- Spreads paste back over a printing screen after each print, in a thin even layer.
- It covers the 230 mm that the squeegee sweeps; the screen frame is 390 mm wide inside.
- Holder: a flat seat 70 mm wide, recessed 2 mm, with a straight shoulder along its top. Two M5 thumb screws 50 mm apart draw a bar against the blade.
- From the screws' axis: shoulder 13 mm up, holder's lower end 14 mm down, working edge 39.6 mm down.
- The working edge runs 0.2 mm over the mesh, parallel to it. It must not cut the mesh if it touches.
- Load: 70 N down at most, and about 50 N of paste drag.
- Operators take it off for washing in solvent, with the screws left in place.
- 20 machines a year, one each.

With a gap of 0.2 mm, the working edge must lie parallel to the shoulder that squares the blade. Both long edges are therefore ground parallel after laser cutting. Tumbling then rounds them, so the blade does not cut the mesh.

The material is 304 sheet, 2 mm thick to fill the recess. It stands solvent and needs no coating that could flake into the paste. Paste drag of 50 N bends its free ends back about 0.3 mm, which hardly changes the gap.

The blade is 230 mm long at the working edge and narrows to 100 mm at the top, where only the holder needs it. It is 52.6 mm high.

Two angled slots, 5.5 mm wide, open at the top edge. The blade is pushed up past the slackened screws and moved 12 mm sideways. The level part of each slot then hooks over its screw, so a loose screw does not drop the blade into the screen.

CAD program (FreeCAD, mm):

```python
"""Flood blade. Z is up; the screws' axes run along Y at Z = 37, X = -25 and 25, so the origin lies 37 below them."""

import FreeCAD as App
import Part
from FreeCAD import Vector

MESH_Z = -35
MESH_T = 0.2
BLADE_LIFT = 32
FLOOD_GAP = 0.2
STEM_Y = 30
BLADE_L = 230
FLOOD_T = 2
FLOOD_TOP = 50
FLOOD_KNOB_Z = 37
FLOOD_KNOB_SPAN = 50
FLOOD_TIP = MESH_Z + MESH_T + BLADE_LIFT + FLOOD_GAP  # raised, the flood blade clears the screen's frame by 7 and the squeegee by 5
CLEARANCE = {3: 3.4, 4: 4.5, 5: 5.5, 6: 6.6, 8: 9, 10: 11}


def prism(limits, points):
    """A polygon in (x, z), extruded along Y; a third number in a point is that corner's radius."""
    start, end = limits
    corners = [Vector(p[0], start, p[1]) for p in points]
    face = Part.Face(Part.makePolygon(corners + corners[:1]))
    solid = face.extrude(Vector(0, end - start, 0))
    for u, v, r in (p for p in points if len(p) == 3 and p[2]):
        middle = Vector(u, (start + end) / 2, v)
        edges = [e for e in solid.Edges if e.CenterOfMass.distanceToPoint(middle) < 0.01]
        solid = solid.makeFillet(r, edges)
    return solid


def knob_slot(w, limits, x, z, travel, top):
    """An L-shaped slot: from the screw's place along X, then up and out through the top."""
    start, end = limits
    r = w / 2
    turn = x + travel
    diagonal = r * 0.5 ** 0.5

    def at(u, v):
        return Vector(u, start, v)

    wire = Part.Wire([
        Part.LineSegment(at(x, z - r), at(turn, z - r)).toShape(),
        Part.Arc(at(turn, z - r), at(turn + diagonal, z - diagonal), at(turn + r, z)).toShape(),
        Part.LineSegment(at(turn + r, z), at(turn + r, top)).toShape(),
        Part.LineSegment(at(turn + r, top), at(turn - r, top)).toShape(),
        Part.LineSegment(at(turn - r, top), at(turn - r, z + r)).toShape(),
        Part.LineSegment(at(turn - r, z + r), at(x, z + r)).toShape(),
        Part.Arc(at(x, z + r), at(x - r, z), at(x, z - r)).toShape(),
    ])
    return Part.Face(wire).extrude(Vector(0, end - start, 0))


FLOOD_KNOBS = [(x, FLOOD_KNOB_Z) for x in (-FLOOD_KNOB_SPAN / 2, FLOOD_KNOB_SPAN / 2)]


def symmetric(half):
    return half + [(-p[0], *p[1:]) for p in half[::-1]]


stock = 0

ys, top = (STEM_Y, STEM_Y + FLOOD_T), FLOOD_TOP + stock
blade = prism(ys, symmetric([(BLADE_L / 2, FLOOD_TIP - stock, 2), (BLADE_L / 2, 27, 3), (50, top, 6)]))
for x, z in FLOOD_KNOBS:
    blade = blade.cut(knob_slot(CLEARANCE[5], ys, x, z, 12, top + 5))

result = blade
Part.show(result)
```
